- Closes the lower end of an air-bearing grinding spindle. Spent bearing air must leave round the shaft and so keep slurry out.
- Datum: the spindle housing's lower end face, 169.5 mm across, with a 144 mm pocket. It has six tapped M4 holes on a 157 mm circle.
- On the same circle, midway between two of them, a 5 mm duct brings waste water, which has to run on downward.
- The shaft's nose is 80 mm thick and turns at 7000 rpm on 20 µm air films. Its thrust collar turns 2 mm above the datum, the 204 mm wheel mount 13 mm below it.
- The spindle is fitted from above through a 170 mm bore.
- With the head raised, a rubber wiper of 168.9 mm bore and 3 mm thickness grips the spindle across the datum, up to 3 mm below it.
- Wet with deionised water and silicon slurry. No load worth counting. 50 a year.

A flat ring is enough. I turn it from hollow bar in 303 stainless, which stands the slurry once it is passivated.

**Bore, 81 mm.** It leaves a gap of 0.5 mm round the nose, through which the air blows out against the slurry. Only the screws place the cover, and their 4.5 mm holes allow 0.25 mm of shift. At least 0.2 mm remains, far more than the shaft can move in its films.

**Outside, 169.5 mm.** This continues the housing, so the wiper still presses where it lies across the joint, and the spindle still passes the 170 mm bore.

**Thickness, 8 mm.** The wheel mount stays 5 mm away. The screw heads sink into recesses 4.5 mm deep, so none stands out toward it.

A seventh hole, 4.5 mm, lies under the waste-water duct. Without it the cover would shut that duct.

The model, in build123d:

```python
"""Nose cover. Spent bearing air leaves through its gap round the nose, and keeps the slurry out.

z points up along the shaft's axis; the datum, the housing's lower end face, lies at z = 58."""

import math
from typing import NamedTuple
from build123d import *

Z = Vector(0, 0, 1)


def polar(r, angle, z=0):
    return Vector(r * math.cos(math.radians(angle)), r * math.sin(math.radians(angle)), z)


def circle_of(count, d, z, start=0):
    return [polar(d / 2, start + k * 360 / count, z) for k in range(count)]


def seen_from(place, point):
    """A point of a module, in the frame that the module stands in."""
    return (place * Pos(point)).position


class Screws(NamedTuple):
    """A pattern of screws: where their threads begin, the way they point, and what their heads clamp."""

    at: list
    way: Vector
    d: float
    length: float
    grip: float
    standard: str = "ISO4762"

    def on(self, *places):
        return self._replace(at=[seen_from(place, p) for place in places for p in self.at], way=seen_from(places[0], self.way) - places[0].position)


CLEARANCE = {3: 3.4, 4: 4.5, 5: 5.5, 6: 6.6, 8: 9, 10: 11, 16: 17.5}
CAP_HEAD = {3: (5.5, 2.5, 6.5), 4: (7, 3, 8), 5: (8.5, 4, 10), 6: (10, 5, 11), 8: (13, 6, 15), 10: (16, 8, 18), 16: (24, 14, 26)}  # head, key, counterbore
NOSE_D = 80
BARREL_D = 170
BARREL_Z = (58, 260)
AIR_GALLERY_R = 78.5
LEAK_ANGLE = 180
NOSE_COVER_SCREWS = Screws(circle_of(6, 2 * AIR_GALLERY_R, BARREL_Z[0], 30), Z, 4, 10, 3.5)
ADD, CUT = Mode.ADD, Mode.SUBTRACT


def outline(points):
    """A sketch through (u, v) or (u, v, corner radius)."""
    with BuildSketch() as sketch:
        Polygon(*[p[:2] for p in points], align=None)
        for radius in sorted({p[2] for p in points if len(p) > 2 and p[2]}):
            rounded = [p[:2] for p in points if p[2:] == (radius,)]
            fillet([v for v in sketch.vertices() if any(math.dist(p, (v.X, v.Y)) < 1e-5 for p in rounded)], radius)
    return sketch.sketch


def turned(profile, mode=ADD):
    """Revolves a profile of (radius, z) about z."""
    revolve(Plane.XZ * outline(profile), Axis.Z, mode=mode)


def lathed(start, outside, inside=(), edge=1, root=0):
    """A turned body from z = start, outside and inside in steps of (diameter, the z where it ends).
    Every proud edge has a chamfer: edge, or its step's third number. Hollow corners have the radius root."""
    def corners(steps):
        starts = [start] + [step[1] for step in steps]
        return [(Vector(d / 2, z), own[0] if own else edge) for (d, z1, *own), z0 in zip(steps, starts) for z in (z0, z1)]

    ring, profile = corners(outside) + corners(inside or [(0, outside[-1][1])])[::-1], []
    for (before, _), (p, size), (after, _) in zip(ring[-1:] + ring, ring, ring[1:] + ring[:1]):
        proud = p.X > 0 and (p - before).cross(after - p).Z > 0
        profile += [(p + (q - p) * min(1, size / (q - p).length), 0) for q in (before, after)] if proud else [(p, root if p.X else 0)]
    turned([(p.X, p.Y, radius) for (p, radius), (before, _) in zip(profile, profile[-1:] + profile) if p != before])


def pointing(points, way):
    return [Location(Plane(Vector(p), z_dir=way)) for p in points]


def rods(points, way, d, length, mode=ADD):
    with Locations(*pointing(points, way)):
        Cylinder(d / 2, length, align=(Align.CENTER, Align.CENTER, Align.MIN), mode=mode)


def drill(points, way, d, depth):
    rods(points, way, d, depth, CUT)


def clear(screws, sunk=0):
    """Clearance holes, with counterbores if the heads are sunk."""
    drill(screws.at, -screws.way, CLEARANCE[screws.d], screws.grip)
    if sunk:
        drill([p - screws.way * screws.grip for p in screws.at], -screws.way, CAP_HEAD[screws.d][2], sunk)


with BuildPart() as cover:
    lathed(BARREL_Z[0] - 8, [(BARREL_D - 0.5, BARREL_Z[0])], [(NOSE_D + 1, BARREL_Z[0])], 0.5)
    drill([polar(AIR_GALLERY_R, LEAK_ANGLE, BARREL_Z[0])], -Z, CLEARANCE[NOSE_COVER_SCREWS.d], 8)  # for the leak water
    clear(NOSE_COVER_SCREWS, sunk=4.5)

result = cover.part
```
